Three service units need a common mount on the side of a robot's forearm. Take the origin midway between the forearm's two M8 threads, which are at x = ±40, y = 0 on raised pads; −x points to the wrist.

Valve block: 110 x 76 mm, centred at (0, 62), two M5 screws at x = ±48. Terminal box: 84 x 164 mm, centred at (−152, 5), M5 screws 70 mm above and below its centre. Hose clamp: 100 x 24 mm, centred at (0, −60), M5 screws at x = ±40. All the M5 screws come from the front and reach 6 mm past the units' feet.

Behind the pads' faces there are only 3 mm to the crown, at y = 0, of a round flange 254 mm in diameter, from x = −60 to −108. Behind the M5 screws there are over 25 mm. The units weigh about 1.3 kg, and a snagged hose may tug with 100 N at the box's far edge. Wet and dusty. 500 a year.

Nuts would have room behind the M5 screws, but would be hard to reach once the plate is on. Folded edges would have room at top and bottom, well away from the flange's crown, but the plate is stiff enough without them. So the mount is a flat plate with its own threads: 5 mm S235, laser cut, tapped and zinc plated. Five millimetres give an M5 screw one diameter of thread, and the screws stand out behind by only 1 mm.

The outline follows the three units with 5 to 15 mm to spare: x from −200 to 65 and y from −85 to 110. Over the terminal box the top edge drops to 92, since nothing there stands higher. Corners have a 10 mm radius, so that hoses don't chafe.

The box hangs well forward of the two 9 mm screw holes. A 100 N tug at its edge acts 154 mm from the nearer hole, where the plate is 186 mm deep net of the hole. That makes about 20 MPa, and the edge gives by some 0.5 mm. No stiffener is needed.

The part in build123d (millimetres):

```python
"""Valve plate. The brief's origin, midway between the M8 threads, is at x = -400, y = 0 here; the back lies on the pads at z = 0."""

import math
from typing import NamedTuple
from build123d import *

LEAD_IN = 0.5
PITCH = {3: 0.5, 4: 0.7, 5: 0.8, 6: 1, 8: 1.25, 10: 1.5, 12: 1.75, 16: 2, 20: 2.5, 24: 3}
TAP_DRILL = {3: 2.5, 4: 3.3, 5: 4.2, 6: 5, 8: 6.8, 10: 8.5, 12: 10.2, 16: 14, 20: 17.5, 24: 21}
CLEAR = {3: 3.4, 4: 4.5, 5: 5.5, 6: 6.6, 8: 9, 10: 11, 12: 13.5, 16: 17.5, 20: 22, 24: 25}
POINT = 0.3  # a 118 degree drill point's height, in diameters
SEAL_LEAD = 2, 30  # radial height and angle of a lead-in that a seal passes
LEAD_LONG = SEAL_LEAD[0] / math.tan(math.radians(SEAL_LEAD[1]))
WAYS = {"+X": (1, 0, 0), "-X": (-1, 0, 0), "+Y": (0, 1, 0), "-Y": (0, -1, 0), "+Z": (0, 0, 1), "-Z": (0, 0, -1)}


def on(way, x=0, y=0, z=0):
    """The work plane through a point that looks that way."""
    return Plane((x, y, z), x_dir=WAYS["+Y" if "X" in way else "+X"], z_dir=WAYS[way])


CENTRE = ((0, 0),)


class Seat(NamedTuple):
    """A round machined face with all above it cleared. open: the cored hole in it; keep: the spigot left standing; seal: an O-ring slides into it."""

    name: str
    at: Plane
    d: float
    rise: float
    open: float = 0
    keep: float = 0
    fit: bool = False
    seal: bool = False


class Groove(NamedTuple):
    """A circlip's groove in a milled bore, up from the plane."""

    name: str
    at: Plane
    d: float
    rise: float


class Flat(NamedTuple):
    """A face milled right across."""

    name: str
    at: Plane
    long: float
    wide: float
    rise: float


class Slot(NamedTuple):
    """A keyseat along the plane's x, with its floor on the plane."""

    name: str
    at: Plane
    long: float
    wide: float
    rise: float


class Holes(NamedTuple):
    """Holes down from a plane. spot: a spot face or counterbore that comes down to the plane from rise above it."""

    name: str
    at: Plane
    spots: tuple
    d: float
    depth: float
    tap: bool = False
    through: bool = False
    ream: bool = False
    spot: float = 0
    rise: float = 0
    fine: float = 0  # a fine thread's pitch

    @property
    def pitch(self):
        return self.fine or PITCH.get(self.d)

    @property
    def tapped(self):
        """A blind thread runs on by the tap's lead."""
        return self.depth + (1.25 * self.pitch if self.tap and not self.through else 0)

    @property
    def drilled(self):
        return self.depth + (0 if self.through else 3 * self.pitch if self.tap else 2 * self.ream)

    @property
    def drill(self):
        if self.tap:
            return self.d - self.fine if self.fine else TAP_DRILL[self.d]
        return round(self.d) - (0.1 if self.d < 13 else 0.5) if self.ream else self.d


def spin(profile, at=Plane.XY, mode=Mode.ADD):
    """Revolves corners (diameter, height), or (diameter, height, radius), about a plane's normal."""
    with BuildSketch(Plane(at.origin, at.x_dir, -at.y_dir)) as half:
        outline([(p[0] / 2, *p[1:]) for p in profile])
    revolve(half.sketch.faces(), Axis(at.origin, at.z_dir), mode=mode)


def outline(points, mode=Mode.ADD):
    """Sketches a polygon; a third number rounds that corner."""
    face = Face(Wire.make_polygon([p[:2] for p in points]))
    for x, y, radius in (p for p in points if len(p) > 2):
        face = face.fillet_2d(radius, [face.vertices().sort_by_distance((x, y, 0))[0]])
    add(face, mode=mode)


def disc(d, z0, z1, at=Plane.XY, mode=Mode.ADD, spots=CENTRE):
    with BuildSketch(at.offset(z0)) as plan:
        with Locations(*spots):
            Circle(d / 2)
    extrude(plan.sketch, z1 - z0, dir=at.z_dir, mode=mode)


def block(long, wide, z0, z1, radius=0, at=Plane.XY, mode=Mode.ADD, spots=CENTRE):
    with BuildSketch(at.offset(z0)) as plan:
        with Locations(*spots):
            RectangleRounded(long, wide, radius) if radius else Rectangle(long, wide)
    extrude(plan.sketch, z1 - z0, dir=at.z_dir, mode=mode)


def machine(cuts):
    """Takes seats, grooves, flats, keyseats and holes out of the piece being built."""
    for cut in cuts:
        if isinstance(cut, Seat):
            wide, deep = (SEAL_LEAD[0], LEAD_LONG) if cut.seal else (LEAD_IN, LEAD_IN)
            wall = [(cut.d, cut.rise - deep), (cut.d + 2 * wide, cut.rise)] if cut.fit and not cut.keep else [(cut.d, cut.rise)]
            inside = [(cut.keep - 2 * LEAD_IN, cut.rise), (cut.keep, cut.rise - LEAD_IN)] if cut.fit and cut.keep else [(cut.keep, cut.rise)]
            spin([(cut.keep, 0), (cut.d, 0), *wall, *inside], cut.at, Mode.SUBTRACT)
        elif isinstance(cut, Groove):
            disc(cut.d, 0, cut.rise, cut.at, Mode.SUBTRACT)
        elif isinstance(cut, Flat):
            block(cut.long, cut.wide, 0, cut.rise, at=cut.at, mode=Mode.SUBTRACT)
        elif isinstance(cut, Slot):
            with BuildSketch(cut.at) as plan:
                SlotOverall(cut.long, cut.wide)
            extrude(plan.sketch, cut.rise, dir=cut.at.z_dir, mode=Mode.SUBTRACT)
        else:
            with BuildPart(mode=Mode.PRIVATE) as hole:
                mouth = [(0, cut.rise), (cut.spot, cut.rise), (cut.spot, 0), (cut.d, 0)] if cut.spot else [(0, cut.rise), (cut.d, cut.rise)]
                run_on = [(cut.drill, -cut.tapped), (cut.drill, -cut.drilled)] if cut.drilled > cut.depth else []
                spin([*mouth, (cut.d, -cut.tapped), *run_on, (0, -cut.drilled - (0 if cut.through else POINT * cut.drill))])
            add([cut.at.location * Pos(spot) * hole.part for spot in cut.spots], mode=Mode.SUBTRACT)


def table(*cuts):
    return {cut.name: cut for cut in cuts}


VALVE_SPOTS = ((-440, 0), (-360, 0))


class Plate(NamedTuple):
    """A plate from z = 0 to thick: its corners (x, y, radius) or its diameter, and what is cut in it."""

    edge: object
    thick: float
    cuts: dict

    @property
    def plan(self):
        with BuildSketch(mode=Mode.PRIVATE) as plan:
            outline(self.edge) if isinstance(self.edge, list) else Circle(self.edge / 2)
        return plan.sketch


def pierced(edge, thick, **holes):
    """A plate with through holes, each name=(diameter, spots)."""
    return Plate(edge, thick, table(*(Holes(name, on("+Z", z=thick), spots, d, thick, tap=name.startswith("tap"), through=True) for name, (d, spots) in holes.items())))


VALVE_AT, TERMINAL_AT, CLAMP_AT = (-400, 62), (-552, 5), -60
VALVE_PLATE = pierced(
    [(-600, -85, 10), (-335, -85, 10), (-335, 110, 10), (-470, 110, 10), (-490, 92, 10), (-600, 92, 10)], 5, screws=(CLEAR[8], VALVE_SPOTS),
    tap_valve=(5, tuple((VALVE_AT[0] + x, VALVE_AT[1]) for x in (-48, 48))), tap_box=(5, tuple((TERMINAL_AT[0], TERMINAL_AT[1] + y) for y in (-70, 70))),
    tap_clamp=(5, tuple((VALVE_AT[0] + x, CLAMP_AT) for x in (-40, 40))))
plate = VALVE_PLATE

with BuildPart() as part:
    extrude(plate.plan, plate.thick, dir=(0, 0, 1))
    machine(plate.cuts.values())

result = part.part
```
